When the crew fills a spraying drone from a can or hose, leaves, lumps and bottle caps must stay out of the tank. This part catches them in the filler and is lifted out by hand to be emptied. There are two fillers a drone, so 4,000 a year.

The datum is the filler's top face, z up. The opening is 174 × 70 mm with 14 mm corners, and widens slightly upward. Round it a raised lip leaves a flat recess of 192 × 88 mm, 2.6 mm deep. The lid closes above; its valve lets air into the tank, but none out. Below, the tank is free for 80 mm.

One filler should take at least 50 L in a minute. Finer dirt is caught by another filter at the tank's outlet. Expect pesticide concentrate, sun and rough knocking-out.

A loose basket that hangs by its rim needs no fastener and comes out with two fingers. Polypropylene resists the concentrates and takes knocks.

The rim is 184 × 80 mm and 2 mm thick, so it lies below the lip's top and can't foul the lid. The body is 173 × 69 mm at the top, which leaves 0.5 mm a side in the opening, and is 44 mm deep. Its walls taper 4°, so it leaves the mould easily and doesn't jam. They are about 1.8 mm thick.

All the openings are in the floor: 58 slots of 1.8 × 22 mm. The mould can form these without slides, as they lie along its pull. Together they open 2,300 mm². With the basket full, 42 mm of head drives about 0.55 m/s through them, or 75 L/min, against the 50 asked for. This holds only while the other filler's lid is open too. As much air must leave the tank as water comes in, and it can't leave here: at 50 L/min the water stands 19 mm deep over the slots, and the rim lies flat on the filler. So the crew must open both lids to fill, and the drone's manual must say so. Closed walls hold the dirt while it is lifted out, but a layer of leaves on the floor will slow the filling.

The model, in CadQuery:

```python
"""Strainer. Hangs in the filler by its rim."""

import cadquery as cq

MOUTH_L = 176
MOUTH_W = 72
MOUTH_R = 15


def oblong(length, width, r):
    return cq.Sketch().rect(length, width).vertices().fillet(r)


def facing_down(z):
    return cq.Workplane(cq.Plane(origin=(0, 0, z), xDir=(1, 0, 0), normal=(0, 0, -1)))


STRAINER_DEPTH = 44

rim = (
    cq.Workplane("XY")
    .placeSketch(oblong(MOUTH_L + 8, MOUTH_W + 8, MOUTH_R + 5))
    .extrude(2, taper=2)
)
body = (
    facing_down(0)
    .placeSketch(oblong(MOUTH_L - 3, MOUTH_W - 3, MOUTH_R - 1))
    .extrude(STRAINER_DEPTH, taper=4)
)
cavity = (
    facing_down(2)
    .placeSketch(oblong(MOUTH_L - 6.4, MOUTH_W - 6.4, MOUTH_R - 2.8))
    .extrude(STRAINER_DEPTH + 0.2, taper=4)
)
slots = (
    cq.Workplane("XY", origin=(0, 0, -STRAINER_DEPTH))
    .rarray(5, 26, 29, 2)
    .rect(1.8, 22)
    .extrude(2)
)

basket = rim.union(body).cut(cavity).cut(slots)

result = basket
```
